- The part spans two posts on a small robot and takes the push of a stay that steadies its camera mast.
- Datum: mid-length and the top face, which is 153 mm above the deck.
- Posts: angles with 1.5 mm walls. Their side legs face each other 205 mm apart and reach 10 mm toward the mast. Their wide legs stand behind the bar.
- M3 screws come through the wide legs at ±99.5 mm, 10.5 mm down, and at ±93.5 mm, 4.5 mm down.
- Stay: a strip 15 mm wide and 1.5 mm thick, flat on top, with one M3 screw at mid-length, 7.5 mm in front of the posts' wide legs.
- Load: 77 N, level, at the stay's screw, away from the mast.
- One per year, used indoors.

All five screws need nuts on the hidden side, so the section must stay open. A 15 × 15 mm channel in 6063-T6 with 1.5 mm walls, laid with its opening down, gives a flat top for the stay and a flat flange for the posts. It is sawn and drilled.

At 204.5 mm long it drops between the posts with 0.25 mm at each end.

The channel also helps to hold four of the nuts. The screws 4.5 mm down lie 3 mm below the inside of the top wall, so a 5.5 mm nut's flat is 0.25 mm from it. The nuts at ±99.5 mm are as close to the posts' side legs, through the open ends. That alone doesn't surely stop them: a 3.4 mm hole lets its screw shift 0.2 mm, and the nut's corners, 3.18 mm out, can then just pass. The stay's nut has no wall near it. So each nut is held with long-nose pliers, through the opening, while its screw is tightened.

Strength is no issue: 77 N in the middle of a 193 mm span gives 3,700 N mm, about 12 MPa in this section. The 15 mm width is chosen for the stay's seat and the nuts.

The part in CadQuery (millimetres):

```python
"""Hoop bar, drawn upside down: its top face is at z = 0, its opening toward +Z, and the posts' wide legs are on its -Y side."""

import cadquery as cq

M3_CLEAR = 3.4
WALL = 1.5
HOOP_W = 208
HOOP_BAR = 15
HOOP_CORNER_SCREWS = [(4.5, 10.5), (10.5, 4.5)]  # in from the posts' outer sides, down from the top; the wall beside each nut helps to keep it from turning
HOOP_BAR_L = 204.5
LOW = (True, True, False)
SIDES = (1, -1)


def channel(length, w, h):
    """A channel along X: its back on the XY plane, flanges along Z."""
    inside = cq.Workplane("XY", origin=(0, 0, WALL)).box(length, w - 2 * WALL, h, centered=LOW)
    return cq.Workplane("XY").box(length, w, h, centered=LOW).cut(inside)


def in_base(spots, d=M3_CLEAR, depth=WALL):
    """Holes at (x, y) through the channel's back."""
    return cq.Workplane("XY").pushPoints(spots).circle(d / 2).extrude(depth)


def in_leg(spots, d=M3_CLEAR, face=0, depth=WALL):
    """Holes at (x, z) through one of the channel's flanges, toward +Y."""
    return cq.Workplane("XZ", origin=(0, face, 0)).pushPoints(spots).circle(d / 2).extrude(-depth)


corner_screws = [(s * (HOOP_W / 2 - inward), down) for s in SIDES for inward, down in HOOP_CORNER_SCREWS]

result = (
    channel(HOOP_BAR_L, HOOP_BAR, HOOP_BAR)
    .cut(in_base([(0, 0)]))
    .cut(in_leg(corner_screws, face=-HOOP_BAR / 2))
)
```
